Fingers turn this knob to set the speed of an air cylinder. It is pressed onto the end of a brass needle with an M3 thread, over a knurled pin 2.03 mm across and 2.8 mm long that rises from a flat shoulder. Directly below, on the same thread, runs a lock nut 8.6 mm across, which must stay easy to reach from the side and above. The top of the knob may stand at most 7.5 mm above the shoulder. It works indoors in a machine, and 20,000 are required each year.

The knob needs grip in a very small diameter and a firm hold on the pin. I turn it from brass bar already drawn with a straight knurl, so the grip costs no separate operation.

It is 5.2 mm across with 24 ribs, 0.2 mm deep. That leaves 1.7 mm of the lock nut showing all round, so the nut can be turned without moving the knob. The height is 4.5 mm, enough for two fingertips and well inside the limit.

A reamed 2.0 mm hole grips the pin by 0.03 mm. It is 3.2 mm deep, so the knob seats on the shoulder before the pin reaches the bottom. The hole has a countersunk mouth to start the pin, and both outer edges are bevelled by 0.4 mm.

The part in build123d (millimetres):

```python
"""Knob."""

from build123d import *

SMALL_EDGE = 0.2
KNOB_D, KNOB_H, KNOB_EDGE, KNOB_RIBS = 5.2, 4.5, 0.4, 24
KNOB_BORE = 2
KNOB_BORE_L = 3.2
KNURL_DEPTH = 0.2


def half_section(points):
    """The face that is revolved about z, from (diameter, z) corners."""
    return Face(Wire.make_polygon([(d / 2, 0, z) for d, z in points]))


def knurled(d, ribs):
    """The corners of a straight knurl's section."""
    radii = [d / 2, d / 2 - KNURL_DEPTH] * ribs
    return [Vector(r, 0, 0).rotate(Axis.Z, 180 * k / ribs) for k, r in enumerate(radii)]


def chamfered(d, height, edge):
    return half_section([(0, 0), (d - 2 * edge, 0), (d + 2 * edge, 2 * edge), (d + 2 * edge, height - 2 * edge), (d - 2 * edge, height), (0, height)])


with BuildPart() as knob:
    with BuildSketch():
        Polygon(*knurled(KNOB_D, KNOB_RIBS), align=None)
    extrude(amount=KNOB_H)
    revolve(chamfered(KNOB_D, KNOB_H, KNOB_EDGE), Axis.Z, mode=Mode.INTERSECT)
    with Locations(Plane.XY.reverse()):
        CounterSinkHole(KNOB_BORE / 2, KNOB_BORE / 2 + SMALL_EDGE, KNOB_BORE_L, 90)

result = knob.part
```
